- Winding of one tooth in a three-phase servo motor; four in series make a phase. The drive's voltage asks for 17 turns.
- Current: 23 A crest for hours, 66 A for seconds. A phase may have 0.26 Ω at 125 °C.
- It is wound on a plastic sleeve, 10 mm wide and 157.1 long, with R2 corners. Cheeks bound it at 28.45 and 44.1 mm from the motor's axis.
- The slot's middle plane, 15° from the tooth's, is the border to the next coil. A 0.25 mm film stands in it.
- Both ends must leave at the rear, parallel to the axis, and pass through a circuit board whose far face is 16.9 mm behind the 152.5 mm stack.
- The coil is wound in the open and varnished later.
- 60,000 a year.

Resistance decides the wire. About 5.9 m of 1.7 mm copper has 0.063 Ω at 125 °C, so four coils make 0.25 Ω. Over its enamel the wire is 1.8 mm.

The slot is a wedge, and the layers follow it: 8 turns on the sleeve, then 7, then 2. Each layer lies in the grooves of the last, so layers are only 1.6 mm apart. An eighth turn in the second layer would have its middle 0.6 mm from the slot's middle plane, less than the wire's own radius of 0.9, and would cross into the next coil.

The wire must cross over itself somewhere when layers run in opposite directions. All crossings lie over the rear end, outside the slot, where there is height for them.

The wire starts and ends at the rear, so both ends stand up straight and reach 1.2 mm through the board for soldering.

The part in build123d (millimetres):

```python
"""Coil."""

from build123d import *

STATOR_SHEET, STATOR_SHEETS = 0.5, 305
FORMER_W = 10
FORMER_OVER = 2.3
FORMER_R = 2
RIM_H = 14.5
WIRE_D = 1.8
WIRE_PITCH, LAYER_PITCH, FIRST_TURN, LAYERS = 1.84, 1.6, 29.37, (8, 7, 2)  # 17 turns a tooth, each layer in the grooves of the last
CROSSOVERS = (1.6, 3.6, 5.4)  # at the rear the layers cross: so far the step to the second, the second and the third lie over the first
BOARD_T = 2.4
LEAD_OVER = 1.2
STACK_L = STATOR_SHEETS * STATOR_SHEET


def coil_legs():
    """Where the wire passes through the slots, turn by turn, as (along the tooth, across it)."""
    across = [FORMER_W / 2 + WIRE_D / 2 + layer * LAYER_PITCH for layer in range(len(LAYERS))]
    rising = [(FIRST_TURN + k * WIRE_PITCH, across[0]) for k in range(LAYERS[0])]
    falling = [(rising[-1][0] + (0.5 - k) * WIRE_PITCH, across[1]) for k in range(LAYERS[1])]
    last = [(rising[k - LAYERS[2] - 1][0], across[2]) for k in range(LAYERS[2])]
    return [(x, side * y) for x, y in rising + falling + last for side in (1, -1)]


def coil_heads():
    """Each pass over an end of the former, front and rear in turn, as (height of the wire's middle, radius of its two bends)."""
    first, legs = FORMER_OVER + WIRE_D / 2, coil_legs()
    rear = [0] * (LAYERS[0] - 1) + [CROSSOVERS[0]] + [CROSSOVERS[1]] * (LAYERS[1] - 1) + [CROSSOVERS[2]] * LAYERS[2]
    layers = [abs(y) - legs[0][1] for x, y in legs[:-1]]
    return [(STACK_L + first + rear[k // 2] if k % 2 else -first - out, FORMER_R + WIRE_D / 2 + out) for k, out in enumerate(layers)]


COIL_TOP = STACK_L + RIM_H + BOARD_T + LEAD_OVER

legs = coil_legs()
with BuildPart() as coil:
    with BuildLine() as wire:
        here = Vector(*legs[0], COIL_TOP)
        for leg, following, (z, r) in zip(legs, legs[1:], coil_heads()):
            start, end = Vector(*leg, z), Vector(*following, z)
            up, over = (start - here).normalized(), (end - start).normalized()
            Line(here, start - up * r)
            TangentArc(start - up * r, start + over * r, tangent=up)
            Line(start + over * r, end - over * r)
            here = end - up * r
            TangentArc(end - over * r, here, tangent=over)
        Line(here, (*legs[-1], COIL_TOP))
    with BuildSketch(Plane.XY.offset(COIL_TOP)):
        with Locations(legs[0]):
            Circle(WIRE_D / 2)
    sweep(path=wire.wire())

result = coil.part
```
